When the current goes off, six springs push this piece 0.4 mm away from an electromagnet and onto a brake lining, and a hoist's load stays where it is. About the brake's axis, the magnet's poles face it from 44 to 72 and from 104 to 146 mm in diameter, the springs press at a radius of 62 mm with 1,100 N together, and on the other side the lining covers 74 to 110 mm; three fixed 12 mm sleeves cross its plane at a radius of 64 mm, 120 degrees apart and midway between springs, and a 36 mm hub turns in its middle. It must hand about 20 N m to the sleeves yet slide freely, up to 200 times an hour in a dry room that ends 76 mm from the axis; 3,000 a year are wanted.

This is a magnetic part first, so it is mild steel S235, and its ring of 146 by 44 mm covers both poles. The bore also clears the hub by 4 mm.

The thickness follows from the flux. Pulling 1,100 N takes about 2.3 mWb, which crosses from pole to pole through 7.6 mm x π x 72 mm = 1,720 mm², at 1.3 T. Half the thickness would need 2.7 T, and mild steel saturates before that.

Three notches, 12.4 mm wide, slide on the sleeves with 0.2 mm a side and take the torque, about 100 N each. They are open to the outside, because a closed hole would leave a bridge of less than 3 mm.

The ring is laser-cut from 8 mm plate and ground on both faces, so that it meets lining and poles squarely within a stroke of 0.4 mm. It stays bare, as its room is dry.

The part in CadQuery (millimetres):

```python
"""Brake armature."""

import math
import cadquery as cq


def polar(r, angle):
    return (r * math.cos(math.radians(angle)), r * math.sin(math.radians(angle)))


def circle_of(n, r, start=0):
    return [polar(r, start + k * 360 / n) for k in range(n)]


BRAKE_D = 146
ARMATURE_T = 7.6
MAGNET_BORE = 44
BRAKE_SLEEVE = 12
BRAKE_SCREWS = circle_of(3, 64, 90)


def slot(a, b, width, thick):
    return (
        cq.Workplane("XY")
        .center((a[0] + b[0]) / 2, (a[1] + b[1]) / 2)
        .slot2D(math.dist(a, b) + width, width, math.degrees(math.atan2(b[1] - a[1], b[0] - a[0])))
        .extrude(thick)
    )


def ring(outside, inside, thick):
    return cq.Workplane("XY").circle(outside / 2).circle(inside / 2).extrude(thick)


armature = ring(BRAKE_D, MAGNET_BORE, ARMATURE_T)
for x, y in BRAKE_SCREWS:  # notches that slide on the sleeves and take the torque
    armature = armature.cut(slot((x, y), (2 * x, 2 * y), BRAKE_SLEEVE + 0.4, ARMATURE_T))

result = armature
```
